- One-way drive between a baby toy's hand lever and a drum: it pushes on the stroke and slips on the return. Seen from the lever, the stroke turns counterclockwise.
- Datum: the lever's axis and the flat end of its carrier; depths run toward the drum.
- Carrier: a collar 4.7 mm across stands out from the face. Two 2.3 mm screws sit at radius 4.6, opposite each other, with heads 1.9 mm high.
- Drum side: a nylon cup with its floor 3.7 mm deep. Inside are four teeth, tips at radius 15.9 and roots at 16.8, with radial driving faces.
- During assembly it must also hold back the wound return spring's leg: 0.7 mm wire, tangent to a 10 mm radius, 2.3 mm on the carrier's side of the datum. With the lever at rest, the leg leaves that radius in line with a screw, runs clockwise seen from the lever, and presses outward.
- With the drum held, 0.34 N m must not break it.
- Needed: 150,000 a year.

Driving and slipping in one piece calls for a springy plastic that slides dry, so it is moulded in acetal. It is 1.6 mm thick; with the screw heads that leaves 0.2 mm to the cup's floor.

Two straight struts, 17 mm long and 1 mm thick, spring from a 5.4 mm bar and meet the teeth end-on. In drive they are columns: 0.34 N m puts 340/(2 x 12.8) = 13 N on each, and they buckle at about 25 N. On the return they bend aside by 1 mm, a strain of 1.5 x 1 x 1/17² = 0.5 %, which acetal takes for many strokes. Their tips are square, to fit the corner of a tooth.

A 2 mm pin at each end of the bar, 3.2 mm long, reaches past the spring's leg. One is enough, but with two the pawl can be fitted either way round.

The part in CadQuery (millimetres):

```python
"""Pawl. Its face toward the drum lies on z = 0, and z runs toward the carrier, whose flat end is at z = 1.6."""

from math import acos, asin, cos, degrees, radians, sin
import cadquery as cq

DRAFT = 0.6  # of the pins, degrees
CLEAR_D = 2.5
CARRIER_SCREW_R = 4.6
PAWL_T = 1.6
PAWL_BAR = (15.4, 5.4, 60)  # radius, width, angle
PAWL_STRUT = (14.3, 17, 1)  # straight, so that it bears 0.34 N m twice over: radius of its root, length, thickness
PARKING_PIN = (13.6, 2, 3.2)  # holds the wound spring's leg back during assembly: radius, diameter, length
RATCHET_R = (15.9, 16.8, 18.3)  # tooth tip, root, outside
PAWL_TIP_R = RATCHET_R[1] - 0.1
PAWL_ROOT_ANGLE = degrees(asin(PAWL_BAR[1] / 2 / PAWL_STRUT[0]))
PAWL_TIP_ANGLE = PAWL_ROOT_ANGLE + degrees(acos((PAWL_STRUT[0] ** 2 + PAWL_TIP_R**2 - PAWL_STRUT[1] ** 2) / (2 * PAWL_STRUT[0] * PAWL_TIP_R)))


def polar(r, angle):
    return r * cos(radians(angle)), r * sin(radians(angle))


def carrier_screws(turn=0):
    return [polar(CARRIER_SCREW_R, a + turn) for a in (90, 270)]


def make_pawl():  # two struts that push the ratchet's teeth end-on, and bend aside on the way back
    reach, width, angle = PAWL_BAR
    pin_r, pin_d, pin_length = PARKING_PIN
    root = cq.Vector(*polar(PAWL_STRUT[0], PAWL_ROOT_ANGLE))
    tip = cq.Vector(*polar(PAWL_TIP_R, PAWL_TIP_ANGLE))
    along, outward = (tip - root).normalized(), tip.normalized()
    up = cq.Vector(0, 0, 1)
    aside, forward = up.cross(along) * (PAWL_STRUT[2] / 2), up.cross(outward)
    point = [tip + edge * (aside.Length**2 / abs(edge.dot(aside))) for edge in (forward * -1, outward * -1)]  # square, as the corner of a tooth is

    strut = (
        cq.Workplane("XY")
        .polyline([root - along - aside, point[0], tip, point[1], root - along + aside])
        .close()
        .extrude(PAWL_T)
    )
    corner = root + aside
    inner_corners = [
        cq.selectors.NearestToPointSelector((s * corner.x, s * corner.y, PAWL_T / 2)) for s in (1, -1)
    ]
    pawl = (
        cq.Workplane("XY")
        .rect(3 * reach, width)
        .extrude(PAWL_T)
        .intersect(cq.Workplane("XY").circle(reach).extrude(PAWL_T))
        .union(cq.Workplane("XY").circle(7.2).extrude(PAWL_T))
        .union(strut)
        .union(strut.rotate((0, 0, 0), (0, 0, 1), 180))
        .edges("|Z")
        .edges(inner_corners[0] + inner_corners[1])
        .fillet(0.6)
    )
    return (
        pawl.faces(">Z")
        .workplane(origin=(0, 0, PAWL_T))
        .hole(2 * 2.4)
        .pushPoints(carrier_screws(-angle))
        .hole(CLEAR_D)
        .pushPoints([(pin_r, 0), (-pin_r, 0)])
        .circle(pin_d / 2)
        .extrude(pin_length, taper=DRAFT)
    )


result = make_pawl()
```
